- Carries a robot's arm and turns it ±90° at 5 rpm; 40 a year.
- Datum: top of the deck on the turning axis, z up.
- Turntable above: underside at z 2, socket 70 wide and 5 deep, four M6 on radius 14.
- Lip seal for a 70 mm shaft, z −4 to 1; wet and gritty above it.
- Drive gear: bore 62, z −20 to −12, between two friction discs 76 across and 1 thick.
- Clutch ring at z −26 to −21: six M4 x 25 screws on radius 26 draw it up, each with its head on a spring stack 10 across, 5.7 long, 380 N. Two 4 mm pins on radius 26 turn it.
- Bearings 6005 at z −80 to −68 and −44 to −32, with a spacer between; KM5 nut (M25 x 1.5) below.
- Housing: 83.5 mm across from z −32 to −4.
- Loads: 55 N m tipping, 120 N down, 25 N m turning.

One turned piece does three jobs: bearing journal, clutch face and seat for the turntable. 7075-T6 keeps it light. Where the journal leaves the upper bearing it is 25 mm with a 12 mm bore, so 55 N m gives 55,000 / 1,452 = 38 MPa.

A 62 mm boss centres the gear. It is 9.5 mm high and ends 0.5 mm short of the clutch ring, so the ring clamps the discs and never the boss. The 76 mm flange above is the upper friction face.

The springs need 5.7 mm and the screw heads 4 mm more. A ring-shaped pocket, 40 to 64 mm across, takes them from above, and the turntable covers it. Left dry, that joint would let water standing on the four M6 heads creep past them into the pocket and the 12 mm bore, and so behind the lip seal. So the spindle's top faces and the four heads are bedded in flange sealant, afresh each time the turntable has been off. The core left inside holds the four M6 threads, 14 mm deep. The wall left outside, 3 mm thick, is the seal's track.

A gritty lip would wear plain aluminium there, out of sight until the arm and the seal are off. So the track is hard anodised 0.05 mm thick, from the flange up to z 2, with all else masked. Half of that thickness grows outward, so the track is turned to 69.90 mm first, as the model shows it, and comes out at 69.95. The coat is rough and would wear the lip, so the track is polished afterwards, to Ra 0.2 to 0.8 µm. It still has to be checked at each service.

The model, in FreeCAD:

```python
"""Yaw spindle. The yaw gear rides on its boss, under a flange that is one face of the clutch."""

import math
import FreeCAD as App
import Part
from FreeCAD import Vector


def polar(radius, angle):
    return radius * math.cos(math.radians(angle)), radius * math.sin(math.radians(angle))


def ring(radius, count, first=0):
    return [polar(radius, first + 360 * k / count) for k in range(count)]


PITCH = {2: 0.4, 2.5: 0.45, 3: 0.5, 4: 0.7, 5: 0.8, 6: 1, 8: 1.25, 10: 0.75}  # M10 is the fine thread of a potentiometer's bush
CLEARANCE = {2: 2.4, 2.5: 2.9, 3: 3.4, 4: 4.5, 5: 5.5, 6: 6.6}  # ISO 273, medium
SLIP = 0.04  # comes off a shaft or spigot that is pushed in by hand
PRESS = 0.02  # comes off a bore that grips a pin or a bearing's outer ring
LEAD_IN = 0.5
SLEW_SEAL = (70, 78, 5)
SLEW_FACE = 8
SLEW_SPACER = 24
YAW_HEAD_D = SLEW_SEAL[0]
YAW_HEAD_TOP = 7  # the turntable is bedded on it in flange sealant
YAW_TRACK_D = 69.9  # as turned; hard anodised 0.05 thick it comes out at 69.95, and is then polished to Ra 0.2 to 0.8
YAW_TRACK_TOP = 2  # the turntable's underside; all but the track is masked
YAW_GEAR_Z = -20
YAW_FLOOR = -32
YAW_GEAR_BORE = 62
YAW_CLUTCH_D = 76
YAW_SPRING_Z = -6.5
YAW_CLUTCH_SCREWS, YAW_CLUTCH_PINS = ring(26, 6, 30), ring(26, 2)
TABLE_SCREWS = ring(14, 4, 45)
FRICTION_T = 1


def on(level, points):
    return [Vector(x, y, level) for x, y in points]


def section(outline):
    """The half section (radius, z) of a round piece."""
    points = [Vector(r, 0, z) for r, z in outline]
    return Part.Face(Part.makePolygon(points + points[:1]))


def turned(face):
    return face.revolve(Vector(0, 0, 0), Vector(0, 0, 1), 360)


def sink(part, points, outline):
    """Cuts a round hole of that half section at each point of a face that looks up."""
    tool = turned(section([(0, outline[0][1]), *outline] + ([(0, outline[-1][1])] if outline[-1][0] else [])))
    return part.cut([tool.translated(point) for point in points])


def drill_point(d, depth, angle=140):
    return [(d / 2, -depth), (0, -depth - d / 2 / math.tan(math.radians(angle / 2)))]


def clear(part, points, size, depth):
    d = CLEARANCE[size]
    return sink(part, points, [(d / 2, 0), (d / 2, -depth)])


def tapped(part, points, size, depth):
    """A metric thread at its major diameter; under a blind one the tap drill goes two pitches deeper."""
    core = size - PITCH[size]
    rest = [(core / 2, -depth), *drill_point(core, depth + 2 * PITCH[size])]
    return sink(part, points, [(size / 2, 0), (size / 2, -depth), *rest])


def seat(part, points, d, depth):
    """A reamed or bored H7 hole with its lead-in."""
    lead = LEAD_IN if d > 8 else 0.3
    return sink(part, points, [(d / 2 + lead, 0), (d / 2, -lead), (d / 2, -depth)])


def stepped(*steps, bore):
    """The half section of a shaft: its first z, then (diameter, z where that ends) for each step. Both ends have a lead-in."""
    z, outline = steps[0], []
    for d, end in steps[1:]:
        outline += [(d / 2, z), (d / 2, end)]
        z = end
    (r0, z0), (r1, z1) = outline[0], outline[-1]
    outline = [(r0 - LEAD_IN, z0), (r0, z0 + LEAD_IN), *outline[1:-1], (r1, z1 - LEAD_IN), (r1 - LEAD_IN, z1)]
    return section([(bore / 2, z0), *outline, (bore / 2, z1)])


def slew_journal(top):
    """The steps of a spindle under its shoulder at top: an M25 x 1.5 thread, its relief, and the seat of two 6005 bearings."""
    low = top - SLEW_SPACER - 24
    return low - 9, (25, low - 1.5), (22.6, low + 1.5), (25, top)


flange = YAW_GEAR_Z + SLEW_FACE + FRICTION_T
spindle = turned(stepped(
    *slew_journal(YAW_FLOOR),
    (31, YAW_GEAR_Z - FRICTION_T / 2),
    (YAW_GEAR_BORE - SLIP, flange),
    (YAW_CLUTCH_D, YAW_SPRING_Z),
    (YAW_TRACK_D, YAW_TRACK_TOP),
    (YAW_HEAD_D - SLIP, YAW_HEAD_TOP),
    bore=12,
))
spindle = tapped(spindle, on(YAW_HEAD_TOP, TABLE_SCREWS), 6, 14)

floor = Vector(0, 0, YAW_SPRING_Z)
height = YAW_HEAD_TOP - YAW_SPRING_Z
recess = Part.makeCylinder((YAW_HEAD_D - 6) / 2, height, floor).cut(Part.makeCylinder(40 / 2, height, floor))
spindle = spindle.cut(recess)

spindle = clear(spindle, on(YAW_SPRING_Z, YAW_CLUTCH_SCREWS), 4, YAW_SPRING_Z - YAW_GEAR_Z + FRICTION_T)
spindle = seat(spindle, on(YAW_SPRING_Z, YAW_CLUTCH_PINS), 4 - PRESS, YAW_SPRING_Z - YAW_GEAR_Z + FRICTION_T)

result = spindle
Part.show(result)
```
